- Anchors the pivot pin of a drone's folding arm in the lower lug of a nylon hinge.
- Datum: the lug's outer face. The lug is 8.5 mm thick with a 12 mm bore.
- The arm's knuckle turns against this part, 8.8 mm in from the datum.
- The pin is a shoulder screw that comes from the knuckle's side. Its 6 mm shoulder ends 4.7 mm in from the datum. Beyond it are a 2.4 mm neck and M5 × 0.8 thread, 9.5 mm in all.
- Springs pull the pin with 1,980 N; hands push the arm sideways.
- Up to 8 mm is free outside the lug.
- The nut must not turn when the pin is tightened. Pesticide mist.
- 12,000 a year.

Free-cutting brass resists the spray, runs well against nylon and comes off a lathe complete, which suits 12,000 small round parts. A straight knurl, 12.08 mm over its ridges, presses into the 12 mm bore and stops the nut turning. A 14 mm flange sets its depth on the lug.

The inner 5 mm is bored to 6.05 mm. The pin's shoulder enters it by about 4 mm, so sideways pushes go through the shoulder and not the thread. It stops short of the bore's floor, so the springs keep their pull.

If the nut ended at its flange, only 3.3 mm of thread would engage, because the pin's neck uses up the rest. A boss, 9 mm across and 4 mm long, brings that to 7.1 mm, nearly nine turns.

The model, in build123d:

```python
"""Pivot nut."""

from build123d import *

LUG_OUT = 25.5
KNUCKLE_Z = 16.7
PIN_D = 6
PIN_THREAD = 5
BUSH_D, BUSH_FLANGE_D, BUSH_FLANGE = 12, 14, 1
BUSH_PRESS = 0.08
BUSH_BORE = PIN_D + 0.05
NUT_LENGTH = LUG_OUT - KNUCKLE_Z
NUT_BOSS, NUT_GUIDE = (9, 4), 5  # the shoulder runs 4 deep in the nut's bored mouth and stops short of its floor
UP = (Align.CENTER, Align.CENTER, Align.MIN)


def rod(radius, start, end, end_radius=None):
    """A cylinder or cone between two points."""
    way = Vector(end) - Vector(start)
    if end_radius is None:
        return Solid.make_cylinder(radius, way.length, Plane(start, z_dir=way))
    return Solid.make_cone(radius, end_radius, way.length, Plane(start, z_dir=way))


def turned(*profile):
    """A solid of revolution about z, from (radius, z) corners."""
    return Solid.revolve(Face(Wire.make_polygon([(r, 0, z) for r, z in profile])), 360, Axis.Z)


def bush(bore, length):
    # The seat has a straight knurl, which is drawn smooth
    r = (BUSH_D + BUSH_PRESS) / 2
    with BuildPart() as part:
        add(turned((bore / 2, -length), (r - 0.3, -length), (r, 0.6 - length), (r, 0), (BUSH_FLANGE_D / 2, 0), (BUSH_FLANGE_D / 2, BUSH_FLANGE), (bore / 2, BUSH_FLANGE)))
    return part.part


def flat_ring(inside, outside, thickness):
    with BuildPart() as ring:
        Cylinder(outside / 2, thickness, align=UP)
        Cylinder(inside / 2, thickness, align=UP, mode=Mode.SUBTRACT)
    return ring.part


with BuildPart() as nut:
    add([bush(PIN_THREAD, NUT_LENGTH), Pos(0, 0, BUSH_FLANGE) * flat_ring(PIN_THREAD, *NUT_BOSS)])
    add(rod(BUSH_BORE / 2, (0, 0, -NUT_LENGTH), (0, 0, NUT_GUIDE - NUT_LENGTH)), mode=Mode.SUBTRACT)

result = nut.part
```
